- Lower rear wall of a furnace's power cabinet, through which water and cables enter. One a cabinet, 60 a year.
- Datum: the cabinet's middle seen from behind (x to the right), and the ground.
- It stands on the cabinet's steel floor at 83 mm, between two corner posts 644 mm apart. A removable back panel begins at 304 mm.
- Two brass water headers end 4 mm inside the cabinet's outer face. Their G1 ports are at x = 120 and 220 mm, 148 mm high. A fitting with a 41 mm hexagon must screw in from outside.
- Mains cable, 54 mm thick: M75 gland at x = -180 mm, 190 mm high.
- Signal cable: M20 gland at x = -270 mm, 190 mm high.
- Sensor socket: M16 thread at x = -290 mm, 130 mm high.
- An M8 earth stud is welded on at x = -240 mm, 130 mm high.
- Dust and metal splashes.

I make this wall a fixed part of the frame, because the heavy mains cable hangs on it. It is 2 mm DC01, cut by laser, folded once, welded to the floor and posts, and powder coated with the cabinet.

The plate is 644 mm wide and rises from the floor at 83 mm to 300 mm, which leaves a 4 mm joint below the back panel. Its top edge has no support between the posts, so it is folded inward by 20 mm to stiffen it. The bottom edge is welded to the floor and needs no fold.

The water holes are 50 mm wide. A 41 mm hexagon measures 47.3 mm across its corners, so the fitting passes through the sheet and seals on the header itself. The sheet then carries no load from the pipes.

The glands and the socket get holes of 75.5, 20.5 and 16.5 mm, each 0.5 mm over its thread, and are held by lock nuts.

The sheet alone would not keep out dust and splashes: the joint below the back panel would be an open slot of 4 mm, and up to 4.5 mm would stay open beside the flats of each water fitting. After coating, the fold therefore gets a strip of silicone foam, 15 mm wide and 10 mm high, glued on from post to post and flush with the outer face. It reaches 6 mm up behind the back panel, which presses it in by up to 2 mm. Each hexagon gets a silicone rubber ring, 3 mm thick with a 38 mm bore and 65 mm outside, pushed against the sheet once the fitting is tight. It grips the flats and laps the sheet by 7.5 mm round the hole.

CAD program (build123d, mm):

```python
"""Gland plate, seen from behind: x to the right, y up from the ground, z out of the cabinet, with its outer face on z = 0.

HEADERS are placed in the cabinet's own frame: x to the right seen from the front, y to the rear, z up.
"""

from math import acos, sin, tan
from typing import NamedTuple
from build123d import *

SHEET_T = 2
FLOOR_T = 3
PLINTH_Z = 80
SILL_Z = PLINTH_Z + FLOOR_T
DOOR_T = 1.5
DOOR_GAP = 4
RAIL_DEEP = 20
HINGE_IN = 12
HINGE_DEEP = 10
HINGE_HOLE = 5.1
DOOR_BOND, FLOOR_BOND = (75, 150), (165, 42)  # earth studs, from the hinged edge
LATCH_IN = 57
LATCH_SPINDLE = 38
TAB_IN = 20
CAB_HALF = 400
CAB_DEEP = 800
CAB_POST = 78
CAB_LEAF = CAB_HALF - CAB_POST - DOOR_GAP
CAB_SIDE_PANEL_Z = (1179, 1562)
GLAND_PLATE_TOP = 300
HEADER = (50, 300)
HEADER_X = (-220, -120)
HEADER_SPACER = 40
MAINS_AT = (-180, 190)
MAINS_THREAD = 75
SIGNAL_AT = (-270, 190)
FURNACE_SOCKET_AT = (-290, 130)
CAB_EARTH_AT = (-240, 130)
SOCKET_THREAD = 16
PX, NX, PY, NY, UP, DOWN = (1, 0, 0), (-1, 0, 0), (0, 1, 0), (0, -1, 0), (0, 0, 1), (0, 0, -1)
SIDES = (-1, 1)
CUT = Mode.SUBTRACT


def seat(point, way=UP, x_way=None):
    """A place on a face, with z pointing out of it."""
    return Location(Plane(point, x_way or ((0, way[0], 0) if way[0] else (-way[1] if abs(way[1]) == 1 else 1, 0, 0)), way))


def raised(seats, height):
    return [s * Pos(0, 0, height) for s in seats]


def within(outer, inner):
    return [a * b for a in outer for b in inner]


def spread(count, pitch, middle=0):
    return [middle + (k - (count - 1) / 2) * pitch for k in range(count)]


def rounded(corners):
    """A face through corners (u, v), or (u, v, radius) where the corner is round."""
    points, stops, edges = [Vector(c[0], c[1]) for c in corners], [], []
    for k, (corner, p) in enumerate(zip(corners, points)):
        if len(corner) < 3 or not corner[2]:
            stops.append([p])
            continue
        back, on = (points[k - 1] - p).normalized(), (points[(k + 1) % len(points)] - p).normalized()
        half = acos(back.dot(on)) / 2
        leg = corner[2] / tan(half)
        stops.append([p + back * leg, p + (back + on).normalized() * corner[2] * (1 / sin(half) - 1), p + on * leg])
    for this, following in zip(stops, stops[1:] + stops[:1]):
        if len(this) == 3:
            edges.append(Edge.make_three_point_arc(*this))
        if (following[0] - this[-1]).length > 1e-6:
            edges.append(Edge.make_line(this[-1], following[0]))
    return Face(Wire(edges))


def rect(u0, u1, v0, v1, radius=0):
    return [(u0, v0, radius), (u1, v0, radius), (u1, v1, radius), (u0, v1, radius)]


def beside(path, offset, closed=False):
    """The path moved to its left; round corners keep their centres."""
    points, moved = [Vector(c[0], c[1]) for c in path], []
    for k, (corner, p) in enumerate(zip(path, points)):
        ways = [(p - points[k - 1]).normalized(), (points[(k + 1) % len(points)] - p).normalized()]
        a, b = ways if closed or 0 < k < len(points) - 1 else [ways[k == 0]] * 2
        q = p + Vector(-a.Y - b.Y, a.X + b.X) * offset / (1 + a.dot(b))
        radius = corner[2] if len(corner) > 2 else 0
        moved.append((q.X, q.Y, radius and radius - (offset if a.cross(b).Z > 0 else -offset)))
    return moved


def bent(path, thick, radius=None):
    """The path with the radius of its own face at each bend, for sheet that lies to its left."""
    out = [path[0]]
    for a, b, c in zip(path, path[1:], path[2:]):
        left = (b[0] - a[0]) * (c[1] - b[1]) > (b[1] - a[1]) * (c[0] - b[0])
        out.append(b if len(b) > 2 else (*b, (radius or thick) + thick * left))
    return out + [path[-1]]


def strip(path, thick, radius=None):
    """The section of folded sheet that lies to the left of the path."""
    face = bent(path, thick, radius)
    return face + beside(face, thick)[::-1]


def prism(corners, axis, start, end, mode=Mode.ADD):
    """Extrudes an outline along an axis; u and v are y and z along X, x and z along Y, x and y along Z."""
    plane, way = {"X": (Plane.YZ.offset(start), PX), "Y": (Plane.XZ.offset(-start), PY), "Z": (Plane.XY.offset(start), UP)}[axis]
    extrude(plane * rounded(corners), end - start, dir=way, mode=mode)


def rounds(seats, diameter, start, end, mode=Mode.ADD):
    """Cylinders along z of each place."""
    with Locations(*raised(seats, (start + end) / 2)):
        Cylinder(diameter / 2, abs(end - start), mode=mode)


def drill(seats, diameter, depth, above=0):
    rounds(seats, diameter, above, -depth, CUT)


def faces_of(half, deep):
    """Front, right, rear and left."""
    return [seat((0, 0, 0), NY), seat((half, deep / 2, 0), PX), seat((0, deep, 0), PY), seat((-half, deep / 2, 0), NX)]


class Leaf(NamedTuple):
    """A door or screwed panel on a face; hand is the side of a door's latch."""
    half: float
    low: float
    high: float
    hand: int = 1
    latch: float = 0

    def outline(self, radius=0):
        return rect(-self.half, self.half, self.low, self.high, radius)

    def pivots(self, hand=None):
        """On the rails below and above, facing the door."""
        x = (hand or self.hand) * (HINGE_IN - self.half)
        return [seat((x, self.low - DOOR_GAP, -HINGE_DEEP), PY), seat((x, self.high + DOOR_GAP, -HINGE_DEEP), NY)]

    def lock(self):
        return Pos(self.hand * (self.half - LATCH_IN), self.latch, 0)

    def spindle(self):
        return self.lock() * Pos(0, LATCH_SPINDLE, 0)

    def bonds(self):
        """The earth studs on the floor and on the door."""
        return [seat((self.hand * (FLOOR_BOND[0] - self.half), SILL_Z, -FLOOR_BOND[1]), PY), seat((self.hand * (DOOR_BOND[0] - self.half), self.low + DOOR_BOND[1], -DOOR_T), DOWN)]

    def screws(self, rows=2):
        pitch = (self.high - self.low - 2 * TAB_IN) / (rows - 1)
        return [Pos(s * (self.half - TAB_IN), y, 0) * Rot(0, 0, 90 - 90 * s) for s in SIDES for y in spread(rows, pitch, (self.low + self.high) / 2)]


CAB_FACES = CAB_FRONT, CAB_RIGHT, CAB_REAR, CAB_LEFT = faces_of(CAB_HALF, CAB_DEEP)
CAB_BACK = Leaf(CAB_LEAF, GLAND_PLATE_TOP + DOOR_GAP, CAB_SIDE_PANEL_Z[1])
HEADERS = [Pos(x, CAB_DEEP - SHEET_T - HEADER[1] / 2 - 2, SILL_Z + HEADER_SPACER + HEADER[0]) for x in HEADER_X]  # supply, return
HEADER_INLET = [seat((0, HEADER[1] / 2, -HEADER[0] / 2), PY)]
MAINS_GLAND, SIGNAL_GLAND, FURNACE_SOCKET, CAB_EARTH = (Pos(*p) for p in (MAINS_AT, SIGNAL_AT, FURNACE_SOCKET_AT, CAB_EARTH_AT))


def shell_rail(leaf, low, high, hinged=True):
    """Lies between two posts, below or above a leaf, with holes for a door of either hand."""
    path = [(high, -RAIL_DEEP), (high, 0), (low, 0), (low, -RAIL_DEEP)]
    with BuildPart() as part:
        prism(strip(path[:3] if low == SILL_Z else path, SHEET_T), "X", -leaf.half - DOOR_GAP, leaf.half + DOOR_GAP)
        if hinged:
            drill(leaf.pivots(1) + leaf.pivots(-1), HINGE_HOLE, SHEET_T)
    return part.part


with BuildPart() as part:
    add(shell_rail(CAB_BACK, SILL_Z, GLAND_PLATE_TOP, False))  # a foam strip on its fold seals the joint below the back panel
    drill([CAB_REAR.inverse() * p for p in within(HEADERS, HEADER_INLET)], 50, 0, 10)  # a rubber ring on each fitting's hexagon covers the hole
    drill([MAINS_GLAND], MAINS_THREAD + 0.5, SHEET_T)
    drill([SIGNAL_GLAND], 20.5, SHEET_T)
    drill([FURNACE_SOCKET], SOCKET_THREAD + 0.5, SHEET_T)

result = part.part
```
